This is the upper body of a toy rover. It gives the toy its shape and covers the works; a child may lean on its roof with 70 N at x 20, y 129.5. Datum: centre plane x 0, toy's front y 0, floor z 0.

The lower body's rim runs at z 37.5 back to y 22, rises to 45 at y 41, and is 49 from y 85 on. Its arches, radius 37.1, centre on y 129.5, z 33.5. Three ribs a side, at y 50, 63.5 and 82, rise 3 mm above the rim, inside this body. The lower body offers four seats, open from below: x ±21, y 11.5, z 34.3 and x ±27, y 157, z 64.

The body is lowered over a neck that swings up to y 150. A roof trim's well, 27.2 wide, starts at y 49.8; the trim is fixed at x ±6.5, y 46.5 and x 0, y 156. A windscreen fits from inside, back to y 75. An insert shows three marks in the nose, 14.4 apart. The main board stands upright in the lower body at y 167 to 168, its top edge at z 48.8; this body keeps it down. Indoors; 100,000 a year.

A large curved cover at 100,000 a year is an ABS moulding. The wall is 1.1 mm to save mass, doubled to 2 mm round the window's rear corner.

The parting follows the lower rim and the wheel arches, so the main halves open upward and downward. The side windows and the three raised vent ribs on each haunch don't draw that way and need four side slides; a fifth, at the front, forms the nose marks.

The roof opening is 28 mm wide and runs from y 49.6 to 150, which passes the neck and the trim's well. Posts of about 4.5 mm stand on the four seats, with 1.9 mm pilot holes for screws from below, so no screw shows from above. They share the 70 N lean with the rim. A wall this thin would bow at the seam, so three ribs a side reach 3 mm down inside the lower body. They stop it going outward; the lower body's own ribs, which alternate with them, stop it going inward.

The part in build123d (millimetres):

```python
"""Body shell."""

import functools
import math
from build123d import *

WALL = 1.0
DRAFT = 1.0
RIB_DRAFT = 0.6
PILOT_D = 1.9
BOSS_D = 4.6
LENGTH = 175
SHELL_WALL = 1.1
SHELL_BASE = 36
SHOULDER = 2.4
BODY_ROWS = [
    (2, 27.5, 24.4, 57, 21.2, 77.3),
    (25, 28.6, 25.0, 57, 21.9, 77.7),
    (50, 32.2, 27.0, 58, 23.4, 78.6),
    (69, 33.0, 29.2, 61, 24.7, 80.7),
    (84, 34.0, 31.5, 66, 26.0, 84.5),
    (97, 37.5, 36.0, 73, 27.5, 89.8),
    (113, 45.0, 44.0, 78, 27.5, 93.8),
    (131, 49.0, 48.5, 78, 27.0, 93.8),
    (149, 47.5, 47.0, 73, 25.5, 90.2),
    (163, 43.0, 42.5, 68, 23.0, 83.0),
    (178, 30.0, 29.5, 58, 17.0, 69.0),
]
BODY_SECTIONS = 23
SEAM = [(0, 37.5), (22, 37.5), (41, 45), (85, 49), (180, 49)]  # between shell and chassis
SHELL_TABS = (44, 57, 73)
TAB_H = 3
TAIL_Z = SEAM[-1][1]
TAIL_LEAN = 10
NOSE_Y, NOSE_Z, NOSE_LEAN, NOSE_HALF = 5.8, SEAM[0][1], 15.5, 27.5
BROW_Y, BROW_Z, BROW_LEAN, BROW_HALF = 23.4, 69.7, 6, 22.9
SIDE_LEAN = 8.7
CORNER_R, BLEND_R = 4.8, 1.2
SILL_Z, SILL_BEVEL = 56, 0.5
DOUBLED_WALL = 2
WINDOW = [(-10, SILL_Z), (17, SILL_Z), (74, 64.4, 2.6), (66, 73.6), (25, BROW_Z), (-10, BROW_Z)]
GLASS_ROWS = [(53, 15.5, 21.9), (BROW_Z, 24.6, 21.1), (84, 26.1, 20.4)]  # z, front y, half width at the front
GLASS_SPLAY, GLASS_END, GLASS_TOP = 3.6, 75, 75.5
MARK_PITCH, MARK_W, MARK_TOP, MARK_BOTTOM = 14.4, 6.4, 48.8, 39.6
VENT_Y, VENT_W, VENT_H = (137, 148, 159), 3.4, 0.8
VENT_SPANS = [(75, 87), (73, 84), (68, 79)]
HOOD_FRONT, HOOD_REAR, HOOD_TOP, HOOD_OUT = 22.3, 38.5, 47.2, 31
FRONT_SCREW, FRONT_SCREW_Z = (21, 11.5), 34.3
REAR_SCREW, REAR_SCREW_Z = (27, 157), 64
WELL_HALF = 12.6
WELL_FRONT = 51
TRIM_SCREWS = [(-6.5, 46.5), (6.5, 46.5)]
DECK_SCREW, DECK_SCREW_Z = (0, 156), 80.8
CHASSIS_TOP = 74
CHASSIS_PLAN = [(27.3, 5.8, 5), (32.9, 90, 40), (32.9, 172.6, 6)]  # at CHASSIS_TOP
WHEEL_Y = 129.5
WHEEL_R = 33.5
ARCH_R = 37.3
BOARD_Y = 167


def tan(degrees):
    return math.tan(math.radians(degrees))


def bearing(a, b):
    """The direction from a to b, in degrees."""
    return math.degrees(math.atan2(b[1] - a[1], b[0] - a[0]))


PLANES = {"X": Plane.YZ, "Y": Plane.XZ, "Z": Plane.XY}
SIDES = (1, -1)


def outline(corners):
    """A polygon; a third number rounds that corner."""
    with BuildSketch() as sketch:
        Polygon(*[c[:2] for c in corners], align=None)
        for c in corners:
            if len(c) > 2 and c[2] > 0:
                fillet(sketch.vertices().sort_by_distance((c[0], c[1], 0))[0], c[2])
    return sketch.face()


def symmetric(half):
    return outline([*half, *[(-c[0], *c[1:]) for c in reversed(half)]])


def rect(u0, u1, v0, v1, radius=0):
    (u0, u1), (v0, v1) = sorted((u0, u1)), sorted((v0, v1))
    return outline([(u0, v0, radius), (u1, v0, radius), (u1, v1, radius), (u0, v1, radius)])


def slot(a, b, width):
    with BuildSketch() as sketch:
        with Locations(((a[0] + b[0]) / 2, (a[1] + b[1]) / 2)):
            SlotCenterToCenter(math.dist(a, b), width, rotation=bearing(a, b))
    return sketch.face()


def inset(face, by):
    return Face(face.outer_wire().offset_2d(-by, kind=Kind.INTERSECTION)) if by else face


def placed(solid, axis, start, end):
    way = -1 if axis == "Y" else 1
    return PLANES[axis].offset(start * way).location * (solid if (end - start) * way > 0 else solid.mirror(Plane.XY))


def prism(face, axis, start, end, draft=0):
    """The sketch drawn along an axis from start to end, narrowing by the draft."""
    face, way = face if face.normal_at().Z > 0 else -face, (0, 0, abs(end - start))
    return placed(Solid.extrude_taper(face, way, draft) if draft else Solid.extrude(face, way), axis, start, end)


def peg(axis, at, start, end, d, draft=0):
    length = abs(end - start)
    solid = Solid.make_cone(d / 2, d / 2 - length * tan(draft), length) if draft else Solid.make_cylinder(d / 2, length)
    return placed(Pos(*at) * solid, axis, start, end)


def pad(face, axis, start, end, draft=0):
    add(prism(face, axis, start, end, draft))


def pocket(face, axis, start, end, draft=0):
    add(prism(face, axis, start, end, draft), mode=Mode.SUBTRACT)


def bosses(axis, places, start, end, d, draft=0):
    add([peg(axis, at, start, end, d, draft) for at in places])


def holes(axis, places, start, end, d, draft=0):
    add([peg(axis, at, start, end, d, draft) for at in places], mode=Mode.SUBTRACT)


def pilots(axis, places, mouth, end):
    """Cored holes in which tapping screws form their thread."""
    holes(axis, places, mouth, end, PILOT_D, RIB_DRAFT)


def cut(solids):
    add(solids, mode=Mode.SUBTRACT)


def keep(solid):
    add(solid, mode=Mode.INTERSECT)


def pair(at):
    return [(side * at[0], at[1]) for side in SIDES]


def twins(solid):
    return [solid, solid.mirror(Plane.YZ)]


def body_row(y):
    """The row at y, on smooth curves through BODY_ROWS."""
    rows = BODY_ROWS
    k = min(max(sum(r[0] <= y for r in rows) - 1, 0), len(rows) - 2)
    step = rows[k + 1][0] - rows[k][0]
    t = (y - rows[k][0]) / step

    def rise(i, j):
        before, after = rows[max(i - 1, 0)], rows[min(i + 1, len(rows) - 1)]
        return step * (after[j] - before[j]) / (after[0] - before[0])

    weights = ((1 + 2 * t) * (1 - t) ** 2, t * (1 - t) ** 2, t * t * (3 - 2 * t), t * t * (t - 1))
    return [sum(w * v for w, v in zip(weights, (rows[k][j], rise(k, j), rows[k + 1][j], rise(k + 1, j)))) for j in range(1, 6)]


def body_stations():
    first, last = BODY_ROWS[0][0], BODY_ROWS[-1][0]
    return [first + (last - first) * k / (BODY_SECTIONS - 1) for k in range(BODY_SECTIONS)]


def body_section(y, depth):
    """The body's outline across y, that deep under the skin: bowed sides, round shoulders and a flat roof."""
    def corners(at):
        base, waist_x, waist_z, roof_x, roof_z = body_row(at)
        return [Vector(base, y, SHELL_BASE), Vector(waist_x, y, waist_z), Vector(roof_x, y, roof_z), Vector(0, y, roof_z)]

    here, ahead = corners(y), corners(y + 1)
    normals = [Vector(b.Z - a.Z, 0, a.X - b.X).normalized() for a, b in zip(here, here[1:])]
    points = []
    for k in range(3):
        before, after = normals[max(k - 1, 0)], normals[k]
        flare = (ahead[k] - here[k]).dot((before + after).normalized())
        points.append(here[k] - (before + after) * (depth * math.hypot(1, flare) / (1 + before.dot(after))))
    base, waist, corner = points
    base -= Vector(0, 0, max(depth, 0))
    round_by = SHOULDER - depth / 2
    side_top, roof_edge = corner + (waist - corner).normalized() * round_by, corner - Vector(round_by, 0, 0)
    flip = lambda p: Vector(-p.X, p.Y, p.Z)
    return Wire([Edge.make_bezier(base, waist, side_top), Edge.make_bezier(side_top, corner, roof_edge), Edge.make_line(roof_edge, flip(roof_edge)),
                 Edge.make_bezier(flip(roof_edge), flip(corner), flip(side_top)), Edge.make_bezier(flip(side_top), flip(waist), flip(base)), Edge.make_line(flip(base), base)])


@functools.cache
def body_loft(depth):
    return Solid.make_loft([body_section(y, depth) for y in body_stations()])


def tier(front, at_z, lean, half, z0, z1, depth=0):
    """All that lies behind a leaning front with rounded corners."""
    def plan(z):
        y, x, r = front + (z - at_z) * tan(lean) + depth / math.cos(math.radians(lean)), half - (z - at_z) * tan(SIDE_LEAN) - depth, CORNER_R - depth
        return Pos(0, 0, z) * symmetric([(x - 0.6, y, r), (x + 3, y + 16), (70, y + 30), (70, LENGTH + 30)]).outer_wire()

    return Solid.make_loft([plan(z0), plan(z1)], ruled=True)


def tail(depth=0):
    """All that lies behind the tail's flat."""
    y = lambda z: LENGTH - depth - (z - TAIL_Z) * tan(TAIL_LEAN)
    return prism(outline([(y(30), 30), (LENGTH + 20, 30), (LENGTH + 20, 100), (y(100), 100)]), "X", -60, 60)


def glass_room(depth=0, end=GLASS_END + 10):
    """The room that the windscreen's outside encloses."""
    def plan(z, front, half):
        y = front + depth * 1.15
        return Pos(0, 0, z) * symmetric([(half - depth, y, 3.5 - depth), (half - depth + (end - y) * tan(GLASS_SPLAY), end)]).outer_wire()

    return Solid.make_loft([plan(*row) for row in GLASS_ROWS], ruled=True)


def under_sill(drop):
    """The line under the window's lower edge, from the nose to the windscreen's end."""
    (y0, z0), (y1, z1), (y2, z2, _) = WINDOW[:3]
    return [(y0, z0 - drop), (y1, z1 - drop), (GLASS_END, z1 - drop + (z2 - z1) * (GLASS_END - y1) / (y2 - y1))]


def below_seam(arch_r, half=80):
    with BuildPart() as below:
        pad(outline([(-40, SEAM[0][1]), *SEAM[1:-1], (LENGTH + 40, TAIL_Z), (LENGTH + 40, -40), (-40, -40)]), "X", -half, half)
        bosses("X", [(WHEEL_Y, WHEEL_R)], -half, half, 2 * arch_r)
    return below.part


def mark(x, grow=0):
    half = MARK_W / 2 + grow
    return outline([(x - half, MARK_BOTTOM - grow, half - 0.2), (x + half, MARK_BOTTOM - grow, half - 0.2), (x + half, MARK_TOP + grow, 0.4), (x - half, MARK_TOP + grow, 0.4)])


def well_opening():
    return rect(-WELL_HALF - WALL - 0.4, WELL_HALF + WALL + 0.4, WELL_FRONT - WALL - 0.4, DECK_SCREW[1] - 6, 1.5)


def pod_hoods(depth=0):
    """The small hoods beside the nose, over the front mounts of the toy's tracks."""
    top, low = HOOD_TOP - depth, SHELL_BASE - depth
    side = outline([(HOOD_FRONT - 0.8 + depth, low), (HOOD_FRONT + depth, top, 4 - depth), (HOOD_REAR - depth, top, 1.5 - depth), (HOOD_REAR + 0.8 - depth, low)])
    end = outline([(22, low - 1), (HOOD_OUT + 1.5 - depth, low - 1), (HOOD_OUT - depth, top + 0.3, 2 - depth), (22, top + 0.3)])
    return twins((prism(side, "X", 20, 40) & prism(end, "Y", 0, 60)).solid())


@functools.cache
def shell_skin():
    with BuildPart() as skin:
        add(body_loft(0))
        split_z = (SILL_Z + BROW_Z) / 2
        keep(tier(NOSE_Y, NOSE_Z, NOSE_LEAN, NOSE_HALF, 30, split_z).fuse(tier(BROW_Y, BROW_Z, BROW_LEAN, BROW_HALF, split_z, 100)))
        fillet(skin.edges().sort_by_distance((0, BROW_Y, body_row(BROW_Y)[4]))[0], BLEND_R)
        cut(tail())
        add(pod_hoods())
        for y, (low, high) in zip(VENT_Y, VENT_SPANS):
            rib = body_loft(-VENT_H) & prism(slot((y, low + VENT_W / 2), (y, high - VENT_W / 2), VENT_W + 0.6), "X", 20, 55, DRAFT)
            add(twins(rib.solid()))
    return skin.part


@functools.cache
def shell_room():
    with BuildPart() as room:
        add(body_loft(SHELL_WALL))
        keep(tier(NOSE_Y, NOSE_Z, NOSE_LEAN, NOSE_HALF, 30, 100, SHELL_WALL))
        cut(tail(SHELL_WALL))
        add(pod_hoods(SHELL_WALL))
        # The sill and the windscreen's seat
        cut(prism(outline([*under_sill(SHELL_WALL), (GLASS_END + 1, 100), (WINDOW[0][0], 100)]), "X", -50, 50) - glass_room())
        # The wall is doubled round the window's rear corner
        y, z, _ = WINDOW[2]
        cut(prism(outline([(y - 8, z - 7), (y + 6, z - 7), (y + 7, 100), (y - 9, 100)]), "X", -50, 50) - body_loft(DOUBLED_WALL) - glass_room())
        # Screw posts, collars round the trim's screw bosses, and two ribs that keep the main board down
        holes("Z", pair(FRONT_SCREW), FRONT_SCREW_Z, SILL_Z, BOSS_D, -RIB_DRAFT)
        holes("Z", pair(REAR_SCREW), REAR_SCREW_Z, 95, BOSS_D - 0.2, -RIB_DRAFT)
        holes("Z", TRIM_SCREWS, GLASS_TOP, 80, BOSS_D + 2 * WALL + 0.4, -DRAFT)
        holes("Z", [DECK_SCREW], DECK_SCREW_Z, 95, BOSS_D + 2 * WALL + 0.4, -DRAFT)
        cut(twins(prism(rect(12, 13.7, BOARD_Y - 1, LENGTH + 2), "Z", 85, TAIL_Z, RIB_DRAFT)))
    return room.part


def window_opening():
    """The left half of the window, with draft for the slide that forms it."""
    return prism(inset(outline(WINDOW), 0.25), "X", 0, 70, -RIB_DRAFT)


def seam_at(y):
    """The chassis's inner face at its rim, as (x, z)."""
    between = lambda rows: next(a + (b - a) * (y - y0) / (y1 - y0) for (y0, a), (y1, b) in zip(rows, rows[1:]) if y <= y1)
    z = between(SEAM)
    return between([(row[1], row[0]) for row in CHASSIS_PLAN]) - WALL - (CHASSIS_TOP - z) * tan(DRAFT), z


def shell_tab(y):
    """A rib that hangs inside the chassis's wall, with a lead-in."""
    x, z = seam_at(y)
    rib = prism(rect(x - 2.2, x + 3, y - 0.55, y + 0.55), "Z", z + 13, z - TAB_H, RIB_DRAFT) & body_loft(SHELL_WALL / 2)
    return (rib - prism(outline([(x - 1.1, z - TAB_H - 0.2), (x - 0.15, z - 1), (x - 0.1, z + 0.3), (x + 5, z + 0.3), (x + 5, z - TAB_H - 0.2)]), "Y", y - 1, y + 1)).solid()


with BuildPart() as shell:
    add(shell_skin())
    cut(shell_room())
    cut(below_seam(ARCH_R))
    bosses("Z", pair(FRONT_SCREW), FRONT_SCREW_Z, NOSE_Z, BOSS_D, -RIB_DRAFT)
    add([twin for y in SHELL_TABS for twin in twins(shell_tab(y))])
    cut(twins(window_opening()))
    bevel = Pos(NOSE_Y + (SILL_Z - NOSE_Z) * tan(NOSE_LEAN), SILL_Z - SILL_BEVEL) * outline([(-1, -1), (2, 2), (-1, 2)])
    pocket(bevel, "X", -NOSE_HALF, NOSE_HALF)
    pocket(well_opening(), "Z", 72, 100)
    holes("Z", TRIM_SCREWS, 72, 100, BOSS_D + 0.4, -RIB_DRAFT)
    holes("Z", [DECK_SCREW], DECK_SCREW_Z - 1, 100, BOSS_D + 0.4, -RIB_DRAFT)
    cut([prism(mark(k * MARK_PITCH), "Y", 0, 14) for k in (-1, 0, 1)])
    pilots("Z", pair(FRONT_SCREW), FRONT_SCREW_Z, FRONT_SCREW_Z + 11)
    pilots("Z", pair(REAR_SCREW), REAR_SCREW_Z, REAR_SCREW_Z + 13)

result = shell.part
```
